Closes the rear of a lathe chuck's gear cavity against chips, and keeps the gear ring from dropping back when unloaded. In use the gears push the ring forward, away from this part.

Datum: the end face of the central hub, in mm.
- Hub: 69.97 outside, 45 bore, which must stay clear. Three M5 threads on a 58 circle at 0, 120 and 240°, 11 deep.
- Cavity: 125 across. A mounting spigot starts 7 behind the datum.
- Gear ring: its flat back is 21.5 ahead of the datum, from radius 35 to 41.5. Gear teeth begin there.
- Pinions at 60, 180 and 300°, axes 11 ahead: 11.95 pilots out to radius 42, then teeth that widen to radius 13.8 about their own axis at 60 from the centre.
- 5,000 a year; removable for cleaning.

Two jobs give two shapes: a disc that closes the cavity, and a skirt that reaches forward to the ring.

The disc is 124.6 mm across and 6 mm thick, so it stays 1 mm clear of the spigot. The skirt is 80 mm outside and 70.2 mm inside. It slips over the hub, stays inside the gear teeth and stops 0.15 mm short of the ring's back.

The pinions cross both. Notches 14 mm wide in the skirt clear the pilots. The teeth reach 2.8 mm behind the hub's end, so three pockets, 20 mm wide and 3.5 mm deep, clear them by 0.7 mm. Only 2.5 mm of disc remains there, acceptable because the gear thrust goes forward.

A sand casting in GJL-300, turned on both sides, then drilled and milled, suits the load. M5 button heads sit in 3 mm counterbores, below the rear face.

The part in build123d (millimetres):

```python
"""Cover. z points forward; the hub's end face, the brief's datum, is at z = -54."""

from build123d import *

BODY_L = 65
BORE_D = 45
SLOTS = (0, 120, 240)
CAVITY_D = 125
SCROLL_BORE = 70
HUB_END = -54
RECESS_DEPTH = 5
COVER_CIRCLE = 58
PINIONS = (60, 180, 300)
PINION_Z = -43
PILOT_D = 12
SCROLL_BACK = -32.5
COVER_D, COVER_BACK = CAVITY_D - 0.4, RECESS_DEPTH - BODY_L
SKIRT_D, SKIRT_BORE, SKIRT_END, NOTCH_W = 80, SCROLL_BORE + 0.2, SCROLL_BACK - 0.15, PILOT_D + 2
NOTCH_FLOOR, COVER_HOLE, COVER_COUNTERBORE, COVER_SEAT = PINION_Z - NOTCH_W / 2, 5.5, 10, COVER_BACK + 3
POCKET_W, POCKET_R, POCKET_FLOOR = 20, 54, COVER_BACK + 2.5


def from_behind(circle, z):
    """Three places, in line with the hub's threads, for screws that point forward."""
    return [Rot(0, 0, angle) * Pos(circle / 2, 0, z) * Rot(180, 0, 0) for angle in SLOTS]


r, skirt, bore = COVER_D / 2, SKIRT_D / 2, BORE_D / 2
with BuildPart() as cover:
    with BuildSketch(Plane.XZ):  # the skirt backs the gear ring
        Polygon((bore, COVER_BACK), (r, COVER_BACK), (r, HUB_END), (skirt, HUB_END), (skirt, SKIRT_END),
                (SKIRT_BORE / 2, SKIRT_END), (SKIRT_BORE / 2, HUB_END), (bore, HUB_END), align=None)
    revolve(axis=Axis.Z)
    with BuildSketch(Plane.XY.offset(NOTCH_FLOOR)):  # reliefs over the pinions' pilots
        with PolarLocations(skirt, len(PINIONS), PINIONS[0]):
            Rectangle(skirt / 2, NOTCH_W)
    extrude(amount=SKIRT_END - NOTCH_FLOOR, mode=Mode.SUBTRACT)
    with BuildSketch(Plane.XY.offset(POCKET_FLOOR)):  # and over their teeth
        with PolarLocations(r, len(PINIONS), PINIONS[0]):
            SlotCenterToCenter(2 * (r - POCKET_R), POCKET_W)
    extrude(amount=HUB_END - POCKET_FLOOR, mode=Mode.SUBTRACT)
    with Locations(from_behind(COVER_CIRCLE, COVER_BACK)):
        CounterBoreHole(COVER_HOLE / 2, COVER_COUNTERBORE / 2, COVER_SEAT - COVER_BACK, HUB_END - COVER_BACK)

result = cover.part
```
